Four motor arms of a quadcopter meet at the frame's centre, each held by one M3 screw in a 3.1 mm hole. Something between their ends must stop them swinging about those screws.

- The arm ends leave a cross-shaped gap. Along x it is 5.94 mm wide and reaches 17 mm each way from the centre; along y it is 3.94 mm wide and reaches 13 mm.
- The arm ends' inner corners have a 2.5 mm radius.
- Flat plates close the gap above and below. They clamp the arms, which are routed from nominally 5.5 mm sheet, and must still clamp them firmly.
- Arm screws stand at (±20.3, ±21.8) mm.
- Each motor turns its arm with up to 0.2 N m.
- The part goes in from one side, after the arms. 1,000 a year.

A cross fills the gap and bears on two flats of every arm. I make its limbs 6 and 4 mm wide, 0.03 mm more on each flat than the gap allows. It then pushes the arms outward and takes up much of the play in the holes.

The load is small: 0.2 N m over a lever of about 16 mm is 13 N on a flat. Phenolic laminate carries that easily. Routing the key from the arms' own sheet matters more, because a thicker key would hold the plates off the arms.

The limbs are 30 and 24 mm long overall and end inside the gap. Their inner corners have a 1.7 mm radius, less than the arms' 2.5 mm, so only the flats touch. A 0.5 mm chamfer round one face leads the tight cross in.

CAD program (FreeCAD, mm):

```python
"""Arm key."""

import FreeCAD as App
import Part
from FreeCAD import Vector

ARM_T = 5.5
KEY_LONG, KEY_LONG_W = 30, 6
KEY_CROSS, KEY_CROSS_W = 24, 4
KEY_INNER_R, KEY_OUTER_R, KEY_LEAD = 1.7, 1, 0.5


def upright_edges(solid, corners):
    """The vertical edges at these corners and their mirror images."""
    return [
        e for e in solid.Edges
        if len(e.Vertexes) == 2
        and abs(e.Vertexes[0].Z - e.Vertexes[1].Z) > ARM_T / 2
        and any(
            abs(abs(e.CenterOfMass.x) - x) < 0.01 and abs(abs(e.CenterOfMass.y) - y) < 0.01
            for x, y in corners
        )
    ]


long_x, long_y, cross_x, cross_y = KEY_LONG / 2, KEY_LONG_W / 2, KEY_CROSS_W / 2, KEY_CROSS / 2
long_bar = Part.makeBox(KEY_LONG, KEY_LONG_W, ARM_T, Vector(-long_x, -long_y, 0))
cross_bar = Part.makeBox(KEY_CROSS_W, KEY_CROSS, ARM_T, Vector(-cross_x, -cross_y, 0))
key = long_bar.fuse(cross_bar).removeSplitter()

key = key.makeFillet(KEY_INNER_R, upright_edges(key, [(cross_x, long_y)]))
key = key.makeFillet(KEY_OUTER_R, upright_edges(key, [(long_x, long_y), (cross_x, cross_y)]))
key = key.makeChamfer(KEY_LEAD, [e for e in key.Edges if e.CenterOfMass.z > ARM_T - 0.01])

result = key
Part.show(result)
```
